Patients rest their chin on this pad during an eye treatment, with up to 100 N. It sits on a metal bar, 11 mm wide and 19 high, with 216 mm free between its end collars; the bar runs level from side to side, but its top slopes down by 5° away from the patient; in the bar's top are two holes, 5 mm across and 5.5 deep, 20 mm to each side of the middle. The pad touches skin, is wiped with disinfectant after every patient, and must stay put when a chin slides over it yet come off by hand for cleaning. The yearly need is 30.

Skin contact and disinfectant point to silicone, pressed in a simple two-part mould. The pad is 68 mm wide, 26 deep and 20 high. Its top is dished by 3 mm, so the chin finds the middle, where 11 mm of rubber lies over the bar. On the bar, 100 N spread to about 100 / (68 x 10.9) = 0.13 MPa.

The pad straddles the bar by 6 mm, which stops it from tipping. Two pegs, 5.5 mm across and 4.5 long, are squeezed by a tenth in their holes. They hold against a sliding chin and still pull out by hand.

The mould opens along the pegs. Its core has a rib that forms the groove right through the pad and shuts against the other half. For that the groove's flanks lean by 3.5°: it is 10.9 mm wide at its root, a light grip on the bar, and opens to 11.6. The outer sides have 1° of draft.

CAD program (build123d, mm):

```python
"""Chin pad."""

import math
from functools import cache
from build123d import *

sin, cos, tan = (lambda angle, f=f: f(math.radians(angle)) for f in (math.sin, math.cos, math.tan))
CUT = Mode.SUBTRACT
CHIN_T = 11
CHIN_PAD, CHIN_WRAP, CHIN_DISH, CHIN_PEGS = (68, 26, 20), 6, 3, 20
CHIN_FLANK = 3.5  # degrees: the mould's halves shut on the flanks of the pad's groove
PEG_D = 5.5
PEG_L = 4.5


def outline(*corners):
    """A face through corners (x, y), each rounded if it has a radius as well."""
    with BuildSketch() as face:
        Polygon(*[corner[:2] for corner in corners], align=None)
        for x, y, *radius in corners:
            if radius:
                fillet(face.vertices().sort_by_distance((x, y, 0))[0], radius[0])
    return face.sketch


def mirrored(*half):
    """The corners of one half of an outline, and those of its image across x = 0."""
    return [*half, *[(-x, *rest) for x, *rest in half[::-1]]]


def turned(*section, mode=Mode.ADD):
    """A body of revolution about z, from corners (diameter, z)."""
    with BuildPart() as solid:
        with BuildSketch(Plane.XZ):
            Polygon(*[(d / 2, z) for d, z in section], align=None)
        revolve(axis=Axis.Z)
    add(solid.part, mode=mode)


def rod(d, z0, z1, mode=Mode.ADD):
    turned((0, z0), (d, z0), (d, z1), (0, z1), mode=mode)


def both(size):
    return -size, size


def facing(way, *points):
    """Places whose z points along way: a screw there comes from that side, and a hole enters from it."""
    return [Plane(point, z_dir=way).location for point in points]


BACK = (0, 1, 0)


def chin_room():
    """The chin pad as a solid, without its groove."""
    width, depth, height = CHIN_PAD
    radius = (width**2 / 4 + CHIN_DISH**2) / (2 * CHIN_DISH)
    with BuildPart() as room:
        with BuildSketch(Plane.XY.offset(-CHIN_WRAP)):
            RectangleRounded(width, depth, 3)
        extrude(amount=height + 1, taper=1)
        with Locations(*facing(BACK, (0, 0, height - CHIN_WRAP - CHIN_DISH + radius))):
            rod(2 * radius, -depth, depth, CUT)
        fillet(room.faces().sort_by(Axis.Z)[-1].edges(), 1.5)
    return room.part


def chin_groove():
    """The section by which the pad straddles the bar."""
    root = CHIN_T / 2 - 0.05
    return outline(*mirrored((root + CHIN_WRAP * tan(CHIN_FLANK), -CHIN_WRAP), (root, 0)))


@cache
def make_chin_pad():
    with BuildPart() as pad:
        add(chin_room())
        with BuildSketch(Plane.YZ):
            add(chin_groove())
        extrude(amount=CHIN_PAD[0], both=True, mode=CUT)
        with Locations(*[(x, 0) for x in both(CHIN_PEGS)]):
            rod(PEG_D, 0, -PEG_L)
    return pad.part


result = make_chin_pad()
```
